A round steel stay, 14 mm thick, braces a channel gantry to the hall, and this part fixes its upper end to the frame's end rail. Take the stay's pivot as datum: an M6 screw lying level and parallel to the rail, 15 mm out from the rail's upright face. The rail's slot for M8 nuts runs level, 32.5 mm higher. The stay leaves the pivot downward and outward, 30° from the vertical, and carries up to 200 N either way. Its angle is found at installation, so it must be free to turn before tightening. One is needed a year, in a damp hall.

The two screws stand at right angles, which is what a piece of angle offers. A 25 × 25 × 3 mm aluminium angle, 62 mm long, is sawn and drilled; nothing has to be bent or welded for a single piece.

One leg lies on the rail with a 9 mm hole for M8. The other stands out with a 6.6 mm hole for M6, 14 mm from the lower end, so the stay can swing beside it. Both holes are 15 mm from the heel.

The stay's middle runs 22 mm to the side of the M8 screw, so its upright pull of 173 N tries to turn the cleat with 3.8 N m. A clamp force of 10 kN holds about 8 N m by friction, so one screw is enough if it is properly tight. Anodising suits the damp.

CAD program (CadQuery, mm):

```python
"""Stay cleat. The origin is the heel's lower end, z is up and the rail's face is x = 0; the stay's pivot runs along y at x = 15, z = 14."""

import cadquery as cq

CLEAR = {3: 3.4, 4: 4.5, 5: 5.5, 6: 6.6, 8: 9, 10: 10.5, 12: 13}
MODULE = 45
HALF = MODULE / 2
POST_LONG = 900
BEAM_HIGH = 2 * MODULE
POST_TOP = BEAM_HIGH + POST_LONG
HEIGHT = POST_TOP + BEAM_HIGH
MID_Z = HEIGHT / 2
STAY_END = 14
STAY_Z = 485
CLEAT_LEG, CLEAT_WALL, CLEAT_LONG, CLEAT_GAUGE = 25, 3, 62, 15
CLEAT_Z = STAY_Z - STAY_END
CLEAT_HOLE = MID_Z - HALF - CLEAT_Z


def angle_bar(wide, high, wall, length, through_x_leg, through_y_leg):
    """A length of angle with its heel on the z axis; each hole is (along the leg, z, diameter)."""
    bar = (
        cq.Workplane("XY")
        .polyline([(0, 0), (wide, 0), (wide, wall), (wall, wall), (wall, high), (0, high)])
        .close()
        .extrude(length)
    )
    for x, z, d in through_x_leg:
        bar = bar.cut(cq.Workplane("XZ").moveTo(x, z).circle(d / 2).extrude(-wall))
    for y, z, d in through_y_leg:
        bar = bar.cut(cq.Workplane("YZ").moveTo(y, z).circle(d / 2).extrude(wall))
    return bar


result = angle_bar(CLEAT_LEG, CLEAT_LEG, CLEAT_WALL, CLEAT_LONG, [(CLEAT_GAUGE, STAY_END, CLEAR[6])],
                   [(CLEAT_GAUGE, CLEAT_HOLE, CLEAR[8])])
```
